Two foot-operated lifts on a floor scrubber, one for the brush and one for the squeegee, each turn on a 20 mm steel shaft. This part is the hub of either lift, and its levers are welded to it.

- It turns between two chassis walls, 336 mm apart, with little end play.
- A flanged plain bush goes into each end: 23 mm outside, 20 mm long under its flange, which is 30 mm across and 1.5 mm thick.
- On the brush lift, two pedal cheeks lie 30 mm apart, above and below the hub, 30 mm to one side of its middle. Two arms are welded on 155 mm each side of the middle.
- A 700 N step 602 mm from the shaft puts 421 N·m into it.
- Yearly need: 3,000.

The cheeks' gap sets the outside at 30 mm, so they can be welded flat against the top and bottom. The inside is 22 mm, clear of the 20 mm shaft by 1 mm all round, and only the bushes touch it. Drawn S235 tube comes close to these sizes, welds well and leaves only the ends to be turned.

Torsion is the main load. Even if one arm took all 421 N·m, the shear stress would be 421,000 / 3,470 mm³ = 121 MPa where the ends are bored to 23 mm, against a yield in shear of about 136 MPa.

Each end is bored to 23 mm for 21.5 mm, so a bush seats on its flange and not on the bore's floor. A 0.5 mm chamfer leads it in. The length is 332.4 mm; with two flanges that makes 335.4 mm, leaving 0.6 mm of end play.

CAD program (CadQuery, mm):

```python
"""Pivot tube."""

import cadquery as cq

TUBE_D, TUBE_BORE, TUBE_HALF, BUSH_D, BUSH_L = 30, 22, 166.2, 23, 21.5

tube = (
    cq.Workplane("XY", origin=(0, 0, -TUBE_HALF))
    .circle(TUBE_D / 2)
    .circle(TUBE_BORE / 2)
    .extrude(2 * TUBE_HALF)
)

# bush seats, with a lead-in chamfer at the mouth
seat = (
    cq.Workplane("XY", origin=(0, 0, TUBE_HALF - BUSH_L))
    .circle(BUSH_D / 2)
    .extrude(BUSH_L)
)
lead_in = (
    cq.Workplane("XZ")
    .polyline([
        (0, TUBE_HALF),
        (BUSH_D / 2 + 0.5, TUBE_HALF),
        (BUSH_D / 2, TUBE_HALF - 0.5),
        (0, TUBE_HALF - 0.5),
    ])
    .close()
    .revolve(360, (0, 0, 0), (0, 1, 0))
)
bush = seat.union(lead_in)

result = tube.cut(bush).cut(bush.mirror("XY"))
```
